Acid that splashes the inside of our cabinet's front panel runs down it and would miss the spill tray. Design a drip edge that carries it over the tray's rim.

The datum is the panel's flat PVC rear face, with heights from the floor. The tray's front wall stands 15 to 27 mm behind that face, and its rim is at 222 mm. Drops must fall clear inside the wall. The panel lifts off by hand, and when it is pulled off its magnets it first sinks by 3 mm. The drip edge must not touch the rim then.

Frame strips to left and right leave 1,040 mm between them. A window pane is fixed to the same face from 287 mm upward.

It carries only its own weight and the liquid, which is dilute HF or HCl at up to 60 °C. One per cabinet, 40 a year.

The liquid has to travel from the panel to a point beyond 27 mm and let go there. A bevelled strip, ripped from sheet and cut to length, does this and needs no tooling. It is PVC, so that it can be cemented to the PVC panel, and PVC bears the dilute acids.

It reaches 33 mm, so drops fall 6 mm inside the tray's wall. The top slopes down by 18 mm over that reach. The underside also falls toward the nose, by 5 mm; if it were level, drops could creep back to the panel. The nose is 2 mm thick.

Mounted with its nose at 227 mm, the strip clears the rim by 5 mm, and still by 2 mm when the panel sinks. The back is 15 mm high for the cement, and its top at 247 mm stays well below the pane. A length of 1,036 mm leaves 2 mm at each end.

CAD program (FreeCAD, mm):

```python
"""Front skirt. Its back lies on y = 0, the panel's rear face; z = 0 is the underside of the nose, 227 mm above the floor."""

import FreeCAD as App
import Part
from FreeCAD import Vector

WIDTH = 1200
FACE = 50
OPEN_W = WIDTH - 2 * FACE
LEDGE_W = 30
GAP = 2
SKIRT_H = 20
SKIRT_NOSE = 2
SKIRT_UNDERCUT = 5
END_REACH = 33

PANEL_W = OPEN_W - 2 * GAP
END_SKIRT_L = PANEL_W - 2 * LEDGE_W
length = END_SKIRT_L
reach = END_REACH

corners = [(0, SKIRT_UNDERCUT), (reach, 0), (reach, SKIRT_NOSE), (0, SKIRT_H)]
points = [Vector(-length / 2, y, z) for y, z in corners]
outline = Part.Face(Part.makePolygon(points + points[:1]))
piece = outline.extrude(Vector(length, 0, 0))

result = piece
Part.show(result)
```
